A small motor swings the thumb of a prosthetic hand through this worm. Once the motor stops, the thumb must stay where it is.

- It drives a bronze wheel of 28 right-hand teeth, module 0.5, 25° pressure angle and +0.4 shift, 3 mm wide. The shaft centres are 10.0 mm apart.
- A clutch behind the wheel slips at 1.2 N m, which limits the load.
- Two plain bushes of 3.0 mm bore and 3 mm length take radial load and thrust. Their inner faces stand 4.8 mm either side of the wheel's centre line.
- The housing is bored 8.0 mm for the bushes and between them, and the worm goes in from one end.
- On the motor side a loose coupling sleeve begins 8.2 mm from the centre line. Its slot is 1.55 mm wide and 3.3 mm deep.
- It runs greased at up to 470 rpm, in both directions.
- 250 a year.

Holding without power sets the lead. One start of 1.57 mm gives about 4.8° where the teeth touch, shallow enough to lock at a friction of about 0.075 or more.

The 10.0 mm centre distance leaves a 5.6 mm pitch diameter. The outside is then 6.6 mm, which passes the 8 mm bore. The thread is 6.6 mm long with bevelled ends.

At the clutch's limit the wheel pushes with 1.2 N m / 7 mm = 171 N along the shaft. Collars of 4.2 mm diameter take this on the bushes at about 25 MPa, with 0.05 mm of end play on each side. The journals are 2.97 mm, for 0.03 mm of running play.

The motor end is milled to a tang 1.5 mm thick. It slides into the sleeve's slot without a screw and leaves the sleeve free to float.

Worm and shaft are turned in one piece from 420 stainless, then hardened. Journals are ground and flanks polished, because they slide on bronze all the time.

The part in CadQuery (millimetres):

```python
"""Rotator worm."""

import math
import cadquery as cq

SIDES = (1, -1)
WORM_ANGLE = 25  # pressure angle of worm and wheel: thick roots, which hold a carried load
RUN_FIT = 0.03
SWING_MODULE, SWING_WORM_D, SWING_WORM_L, SWING_LEAD = 0.5, 5.6, 6.6, 1.57
DRIVE_Y = 17
BEARING_SIZE = (3, 8, 3)
BEARING_IN = 4.8
SLEEVE_Y = 0.8
SLEEVE_L = 8
TANG_W = 1.5
TANG_L = 3.1


def worm_groove(module, pitch_d, lead, length):
    """The turns of a right-hand worm's groove about Z; at z = 0 it lies on +X."""
    r, slope = pitch_d / 2, math.tan(math.radians(WORM_ANGLE))
    corners = [(r + h, 0, s * (lead / 4 + h * slope)) for h, s in ((-1.2 * module, 1), (1.2 * module, 1), (1.2 * module, -1), (-1.2 * module, -1))]
    section = cq.Wire.makePolygon([cq.Vector(*c) for c in corners], close=True)
    turn = cq.Solid.sweep(section, [], cq.Wire.makeHelix(lead, lead, r), makeSolid=True, isFrenet=True)
    count = math.ceil(length / 2 / lead + 0.45)
    return [turn.moved(cq.Location(cq.Vector(0, 0, k * lead))) for k in range(-count, count)]


def shaft(profile):
    """A solid turned about Z from (radius, z) corners."""
    points = [(0, profile[0][1]), *profile, (0, profile[-1][1])]
    return cq.Workplane("XZ").polyline(points).close().revolve(360, (0, 0, 0), (0, 1, 0))


CLIP_Y = DRIVE_Y + BEARING_IN + BEARING_SIZE[2]
SWING_SEAT_R, SWING_COLLAR = (BEARING_SIZE[0] - RUN_FIT) / 2, BEARING_IN - 0.05
SWING_WORM_R, SWING_TAIL = SWING_WORM_D / 2 + SWING_MODULE, SLEEVE_Y + SLEEVE_L - TANG_L - DRIVE_Y
SWING_SHOULDER = SWING_TAIL + TANG_L + 0.1
SWING_HALF = [(SWING_WORM_R, SWING_WORM_L / 2 - 0.5), (SWING_WORM_R - 0.5, SWING_WORM_L / 2), (2.1, SWING_WORM_L / 2), (2.1, SWING_COLLAR), (SWING_SEAT_R, SWING_COLLAR)]
SWING_WORM_PROFILE = [(1.2, SWING_TAIL), (SWING_SEAT_R, SWING_TAIL + 0.3), *[(r, -z) for r, z in SWING_HALF[::-1]], *SWING_HALF, (SWING_SEAT_R, CLIP_Y - DRIVE_Y - 0.3), (1.2, CLIP_Y - DRIVE_Y)]

worm = shaft(SWING_WORM_PROFILE).rotate((0, 0, 0), (0, 0, 1), 45)
for turn in worm_groove(SWING_MODULE, SWING_WORM_D, SWING_LEAD, SWING_WORM_L):
    worm = worm.cut(cq.Workplane(obj=turn))

# tang
flats = (
    cq.Workplane("XY", origin=(0, 0, SWING_TAIL))
    .pushPoints([(s * (TANG_W / 2 + 2) / 2, 0) for s in SIDES])
    .rect(2 - TANG_W / 2, 4)
    .extrude(SWING_SHOULDER - SWING_TAIL)
)

result = worm.cut(flats)
```
